An upright mast and the lead screw beside it share one foot on a robot's deck. Datum: the deck's top, under the mast's centre; y forward, mm.

- Mast: 80 x 22 extrusion, corners 4, lower end at height 12. Its size scatters by some tenths; its front face must stay true. Solid webs with M6 threads at (±12.5, 0); cables leave its hollows at (±27, 0).
- Deck: 4 thick; 6.6 holes at (±40, -18) and (±40, 42), 5.1 dowel holes at (±40, 22); 16 holes for the cables at (±27, 0); a 26 hole for the screw at (0, 48).
- Screw axis at (0, 48). Two bearings, 8 x 22 x 7, top face at 36.1, under a cap with four M3 screws on a 17.5 radius. Thrust to 400 N.
- Load: 50 N pushed at the top of the raised column, 1,000 up.
- Circuit boards start at y -33, cable bushes at x ±58.

120 a year, indoors.

Mast and screw must stay parallel, so one milled block holds both. It is 6061 aluminium, 36 mm high and 98 mm wide, with a rounded nose round the screw.

The mast stands 24 mm deep in a socket with 1.0 mm of play in width and 0.6 mm in depth, for the extrusion's scatter. Two M5 set screws from behind press it against the front wall, so its front face is the one that is located. They bear at x ±12.5, where the mast's webs back them. Two M6 screws from below pull it down.

The push makes 50 N m. Over the 70 mm from the front edge to the rear deck screws that is 714 N, or 357 N for each M6.

The bearing seat is 13.7 mm deep, ±0.03, for a 14 mm pair, so that the cap clamps the bearings and not the block. Each bearing may be 0.12 mm under its width: in a 13.9 mm seat, a 13.76 mm pair would lie 0.14 mm below the block's face, loose under the cap. In this one every pair stands 0.03 to 0.33 mm proud. The block's top is milled 0.2 mm lower from y 20 forward, under the cap, which keeps the seat's floor at height 22.1 and a full pair's top face at 36.1. The bearings' thrust goes into a shoulder with an 18.5 mm bore. Two 16 mm holes pass the cables.

CAD program (FreeCAD, mm):

```python
"""Mast foot. Its origin lies on the deck's top, 56 behind the mast's centre: y here is the brief's y plus 56."""

import math
import FreeCAD as App
import Part
from FreeCAD import Vector


def pair(x, y):
    return [(x, y), (-x, y)]


def four(x, y, about=(0, 0)):
    return [(about[0] + u * x, about[1] + v * y) for v in (-1, 1) for u in (1, -1)]


def ring(radius, count, start=0, about=(0, 0)):
    turns = [math.radians(start + 360 * k / count) for k in range(count)]
    return [(about[0] + radius * math.cos(t), about[1] + radius * math.sin(t)) for t in turns]


CLEAR = {3: 3.4, 4: 4.5, 5: 5.5, 6: 6.6}  # clearance holes
MAST_W, MAST_T, MAST_Y, MAST_R = 80, 22, 56, 4
MAST_FACE = MAST_Y + MAST_T / 2
SCREW_Y = 104
FOOT_H, FOOT_X, FOOT_Y, FOOT_NOSE, SOCKET_DEPTH = 36, 49, (29, 108), 22, 24
SOCKET_PLAY, SOCKET_LEAD_IN, SET_SCREW_Z, SET_SCREW_L = (1, 0.6), 1, 28, 16  # room for the extrusion's scatter; two set screws press it to the socket's front wall
FOOT_SCREWS, FOOT_DOWELS, MAST_WAYS, MAST_WAY_D = four(40, 30, (0, 68)), pair(40, 78), pair(27, MAST_Y), 16
MAST_PORTS = pair(12.5, MAST_Y)
THRUST = (8, 22, 7)
THRUST_DEPTH = 2 * THRUST[2] - 0.3  # within 0.03; each bearing may be 0.12 narrow, and the pair still stands proud, so that the cap presses on it
CAP_STEP, CAP_STEP_Y = 0.2, 76  # the top is so much lower from this y forward, under the cap; it keeps the seat's floor at 22.1
THRUST_SHOULDER = 18.5
MAST_HEAD = (11, 6.5)
FOOT_THREAD = 14
CAP_THREAD = 9
DOWEL_D = 5
DOWEL_DEPTH = 9
CAP_HOLES = ring(17.5, 4, 45)


# each place is a point on a face and the direction into the part
def above(z, points):
    return [(Vector(x, y, z), Vector(0, 0, -1)) for x, y in points]


def below(z, points):
    return [(Vector(x, y, z), Vector(0, 0, 1)) for x, y in points]


def behind(y, points):
    return [(Vector(x, y, z), Vector(0, 1, 0)) for x, z in points]


def moved(points, *centres):
    return [(c[0] + x, c[1] + y) for c in centres for x, y in points]


def holes(places, d, depth):
    return [Part.makeCylinder(d / 2, depth, point, way) for point, way in places]


def lead_ins(places, d, size=0.4):
    return [Part.makeCone(d / 2 + size, d / 2, size, point, way) for point, way in places]


def upright_edges(shape):
    return [e for e in shape.Edges if e.BoundBox.ZLength > 1]


def rounded_block(width, y, z, height, radius):
    block = Part.makeBox(width, y[1] - y[0], height, Vector(-width / 2, y[0], z))
    return block.makeFillet(radius, upright_edges(block))


def foot_block():
    block = rounded_block(2 * FOOT_X, FOOT_Y, 0, FOOT_H, 8)
    nose = Part.makeCylinder(FOOT_NOSE, FOOT_H, Vector(0, SCREW_Y, 0))
    block = block.fuse(nose).removeSplitter()
    corners = [e for e in upright_edges(block)
               if abs(e.CenterOfMass.y - FOOT_Y[1]) < 0.01 and abs(e.CenterOfMass.x) < FOOT_NOSE]
    return block.makeFillet(9, corners)


SOCKET_Y = (MAST_FACE - MAST_T - SOCKET_PLAY[1], MAST_FACE)
SET_SCREWS = behind(FOOT_Y[0], pair(MAST_PORTS[0][0], SET_SCREW_Z))

centre = above(FOOT_H - CAP_STEP, [(0, SCREW_Y)])

foot = foot_block()
foot = foot.cut(rounded_block(MAST_W + SOCKET_PLAY[0], SOCKET_Y, FOOT_H - SOCKET_DEPTH, SOCKET_DEPTH, MAST_R + 0.1))
rim = [e for e in foot.Edges
       if e.CenterOfMass.z > FOOT_H - 0.01
       and abs(e.CenterOfMass.x) < (MAST_W + SOCKET_PLAY[0]) / 2 + 0.01
       and SOCKET_Y[0] - 0.01 < e.CenterOfMass.y < SOCKET_Y[1] + 0.01]
foot = foot.makeChamfer(SOCKET_LEAD_IN, rim)

cuts = [Part.makeBox(3 * FOOT_X, 2 * FOOT_X, CAP_STEP, Vector(-1.5 * FOOT_X, CAP_STEP_Y, FOOT_H - CAP_STEP))]
cuts += holes(SET_SCREWS, 5, SET_SCREW_L)
cuts += holes(centre, THRUST[1], THRUST_DEPTH)
cuts += holes(centre, THRUST_SHOULDER, FOOT_H)
cuts += lead_ins(centre, THRUST[1])
cuts += holes(above(FOOT_H - CAP_STEP, moved(CAP_HOLES, (0, SCREW_Y))), 3, CAP_THREAD)
cuts += holes(below(0, MAST_WAYS), MAST_WAY_D, FOOT_H - SOCKET_DEPTH)
cuts += holes(below(0, MAST_PORTS), CLEAR[6], FOOT_H - SOCKET_DEPTH)
cuts += holes(below(0, MAST_PORTS), *MAST_HEAD)
cuts += holes(below(0, FOOT_SCREWS), 6, FOOT_THREAD)
cuts += holes(below(0, FOOT_DOWELS), DOWEL_D, DOWEL_DEPTH + 0.6)
for tool in cuts:
    foot = foot.cut(tool)

result = foot.removeSplitter()
Part.show(result)
```
